- Sets the preload of two taper roller bearings in a loader's steering hinge: they must be squeezed by 0.1 mm, neither loose nor crushed.
- A 150 mm pin ends about 2 mm inside the lower face of its boss. Its flat end measures 144 mm across.
- A 210 mm cap bears on the boss and is drawn to the pin by four M20 bolts on a 64 mm square.
- The part goes between the pin's end and the cap. The gap is measured on each machine.
- Clamping force up to about 600 kN.
- Must be exchangeable from below when bearings have worn in.
- 120 a year.

The bolts can pull far harder than the bearings should feel. A solid stop between pin and cap ends their travel at the right place, so preload depends on a thickness and not on a torque wrench.

That makes the part a flat disc of S355, nominally 2 mm thick. Rolled sheet varies by a tenth or two, as much as the squeeze itself, so the disc is laser-cut from 3 mm sheet and ground flat on both faces to its thickness. That is the gap, measured with the bearings just free of play, less 0.1 mm for the squeeze. It stays unpainted, since a coat of paint would be as thick as the setting itself.

At 140 mm across it lies wholly on the pin's 144 mm end face and passes freely into the 150 mm bore. Four 22 mm holes clear the M20 bolts and keep it centred; 13.7 mm of metal remain outside them. The area left is about 13,900 mm², so even 600 kN press with only 43 MPa and don't squash the setting.

The part in FreeCAD (millimetres):

```python
"""Hitch shim. Between pin and cap; its thickness is chosen to preload the bearings by 0.1."""

import FreeCAD as App
import Part
from FreeCAD import Vector

PIN_D = 150
HITCH_SHIM_T = 2
HITCH_BOLTS = [(x, y) for x in (-32, 32) for y in (-32, 32)]
CLEARANCE = {20: 22}

d = PIN_D - 10
t = HITCH_SHIM_T
bolts = HITCH_BOLTS
thread = 20

shim = Part.makeCylinder(d / 2, t)
holes = [Part.makeCylinder(CLEARANCE[thread] / 2, t + 2, Vector(x, y, -1)) for x, y in bolts]

result = shim.cut(holes)
Part.show(result)
```
